A hardened 2 mm pin carries two gears in a small steering servo, and each of its ends needs a bush in the aluminium housing. Measured from the floor of its hole, which is 3.5 mm across and 1.5 mm deep at one end of the pin and 1.55 mm at the other, the bush's face must stand at 1.7 mm, because a gear's end runs against it, and the pin's full diameter ends up to 0.3 mm above that floor. The pin is pushed in by hand and must come out again for a gear change, yet it may add hardly any play; a knock on the steering loads one bush with about 205 N sideways. The gears run in grease, and 10,000 bushes are needed a year.

A steel pin that rocks directly in aluminium would wear its hole, and then the gears would lose their spacing. I turn the bush from C360 brass, which cuts cleanly at this size and runs well against greased steel.

It is 1.7 mm long, so it stands 0.15 to 0.2 mm out of its hole and keeps the gear off the housing. The outside is 3.54 mm, measured over the crests of a knurl. That is a 0.04 mm press, which the crests take up without straining the housing, and a 0.1 mm chamfer starts it straight.

The bore is reamed to 2.01 mm. With 0.01 mm of play the pin slides by hand and the gears barely shift. A small countersink at the open end guides the pin in. Between the countersink and the end of the pin's full diameter, 1.3 mm of bore is left to bear, so 205 N makes 79 MPa, well within brass.

The model, in FreeCAD:

```python
"""Centre bush."""

import FreeCAD as App
import Part
from FreeCAD import Vector

lead_in = 0.2
centre_pin_d = 2.0
bush_play = 0.01
centre_bush_d = 3.5
bush_l = 1.7
bush_press = 0.04


def edges_at(part, z):
    return [e for e in part.Edges if abs(e.BoundBox.ZMin - z) < 1e-4 and abs(e.BoundBox.ZMax - z) < 1e-4]


d = centre_bush_d
pin_d = centre_pin_d

bore_d = pin_d + bush_play
bush = Part.makeCylinder((d + bush_press) / 2, bush_l)
bush = bush.makeChamfer(lead_in / 2, edges_at(bush, 0))
bush = bush.cut(Part.makeCylinder(bore_d / 2, bush_l + 2, Vector(0, 0, -1)))

# 90 degree countersink: as deep as its radius
sink_r = (bore_d + lead_in) / 2
bush = bush.cut(Part.makeCone(0, sink_r, sink_r, Vector(0, 0, bush_l - sink_r)))

result = bush
Part.show(result)
```
